Two of the four rotors on a quadcopter of up to 84 g turn this way: about +z, with the lift toward −z. Origin: the hub's free end on the rotor axis, z toward the frame (mm).

- Lift: at least 0.31 N at up to 7,200 rpm, on 3.9 mN m.
- The steel shaft is 2 across and ends at z 6. From there to z 9.5 it has two flats, 1.5 apart. A 1.25 cross hole, square to the flats, lies at z 7.5.
- A 1.2 × 4 mm screw through that hole keeps the propeller on. The user can change it.
- The shaft's fixed tube ends at z 14.5.
- The guard lies beyond z 21, with its bow 56.8 from the axis.
- Knocks against furniture are normal.
- 100,000 a year.

Low power and low speed favour a large, slow propeller. Two blades reach a radius of 53.5 mm, just inside the guard's bow.

PP bends in a knock where a stiffer plastic would snap, and injection moulding forms the twisted blade in one shot. The blades are 1.1 mm thick at the root and 0.8 mm at the tip, with blunt 0.7 mm edges that the plastic can fill.

The blade stands at about 27° at a radius of 17 mm and 14° at 41 mm, because the outer part moves faster through the air. It is about 15 mm wide there. The tips lean slightly away from the frame. The lift is still to be tested.

The hub is 6 mm across and ends 0.6 mm short of the tube. Its bore has 0.04 mm of play on the round shaft and pinches only the flats, by 0.02 mm. It therefore slides on by hand, and the flats drive it and line up the screw.

The part in CadQuery (millimetres):

```python
"""Propeller CW."""

import cadquery as cq

PROP_SCREW_L = 4
SHAFT_D = 2
SHAFT_FOOT = 6
FLATS, FLATS_L = 1.5, 3.5                   # two flats drive the propeller and line it up with the cross hole
CROSS_HOLE_Z = SHAFT_FOOT + 1.5
TUBE_END = 14.5
HUB_D, HUB_TOP, BLADE_PLANE = 6, TUBE_END - 0.6, 7
BLADE = [(1.5, 1.6, 4.9, -1.2, 9.5, 1.1), (6, 2.6, 4.4, -1.3, 9.7, 1.1), (11, 4.4, 4.1, -1.5, 9.6, 1.0), (17, 6.9, 4.0, -2.9, 9.1, 0.9),
         (23, 8.1, 4.0, -4.2, 8.9, 0.85), (29, 8.7, 4.0, -5.6, 8.5, 0.85), (35, 8.7, 3.9, -6.2, 7.9, 0.8), (41, 8.1, 3.5, -6.4, 7.0, 0.8),
         (47, 7.0, 2.8, -6.1, 6.1, 0.8), (51, 5.9, 2.3, -5.4, 5.2, 0.8), (53.3, 4.3, 2.2, -4.4, 4.5, 0.8)]
BLADE_EDGE, CAMBER = 0.7, 0.05              # blunt edges
HUB_FLAT_D = 1.4                            # where the sprue breaks off
PROP_SCREW_SEAT = 2.25
HUB_PLAY, HUB_PRESS = 0.04, 0.02            # the hub slides on by hand and pinches only the flats; the cross screw holds it


def mirrored(half):
    """A whole outline from its +x half."""
    return [*half, *((-x, y) for x, y in reversed(half))]


def turned(*profile):
    """A body of revolution about z from (diameter, z) steps."""
    points = [(0, profile[0][1]), *((d / 2, z) for d, z in profile), (0, profile[-1][1])]
    return cq.Workplane("XZ").polyline(points).close().revolve(360, (0, 0, 0), (0, 1, 0))


def camber_line(row, hand, share=0.0):
    """Five points (forward, height) from the leading to the trailing edge, share of the thickness off the middle."""
    _, y0, z0, y1, z1, thick = row
    chord = cq.Vector(y1 - y0, z1 - z0)
    normal = cq.Vector(chord.y, -chord.x).normalized()
    points = []
    for t, full in ((0, 0), (0.25, 1), (0.5, 1), (0.75, 0.75), (1, 0)):
        p = cq.Vector(y0, z0) + chord * t - normal * (4 * CAMBER * chord.Length * t * (1 - t) * min(row[0] / 17, 1))
        points.append((hand * p.x, p.y + share * (BLADE_EDGE + full * (thick - BLADE_EDGE)) / normal.y))
    return points


def prop_screw_hole(reach=HUB_D / 2 + 0.1):
    return turned((2.5, reach), (2.5, PROP_SCREW_SEAT), (1, PROP_SCREW_SEAT), (1, PROP_SCREW_SEAT - PROP_SCREW_L - 0.5))


hand = 1

sections = []
for row in BLADE:
    back, front = camber_line(row, hand, -0.5), camber_line(row, hand, 0.5)
    sections.append(
        cq.Workplane("YZ", origin=(row[0], 0, 0))
        .moveTo(*back[0])
        .spline(back[1:], includeCurrent=True)
        .lineTo(*front[-1])
        .spline(front[-2::-1], includeCurrent=True)
        .close()
        .val()
    )
blade = cq.Workplane(obj=cq.Solid.makeLoft(sections))

# round at the mouth, then between two flats
d, flat, step = SHAFT_D + HUB_PLAY, (FLATS - HUB_PRESS) / 2, SHAFT_FOOT + FLATS_L
bore = turned((d + 0.6, HUB_TOP), (d, HUB_TOP - 0.5), (d, SHAFT_FOOT), (1.2, SHAFT_FOOT), (1.1, 2)).intersect(
    cq.Workplane("YZ")
    .polyline(mirrored([(flat, 0), (flat, step - 0.7), (d / 2 + 0.05, step - 0.1), (HUB_D / 2, step - 0.1), (HUB_D / 2, HUB_TOP + 1)]))
    .close()
    .extrude(HUB_D, both=True)
)

r = HUB_D / 2
nose = r - 0.05 - HUB_FLAT_D / 2
prop = (
    cq.Workplane("XZ")
    .moveTo(0, 0)
    .lineTo(HUB_FLAT_D / 2, 0)
    .tangentArcPoint((r - 0.05, nose), relative=False)
    .lineTo(r, BLADE_PLANE)
    .lineTo(r - 0.08, HUB_TOP)
    .lineTo(0, HUB_TOP)
    .close()
    .revolve(360, (0, 0, 0), (0, 1, 0))
    .union(blade)
    .union(blade.rotate((0, 0, 0), (0, 0, 1), 180))
    .cut(bore)
    .cut(prop_screw_hole().rotate((0, 0, 0), (1, 0, 0), -90).translate((0, 0, CROSS_HOLE_Z)))        # cross screw
)

result = prop
```
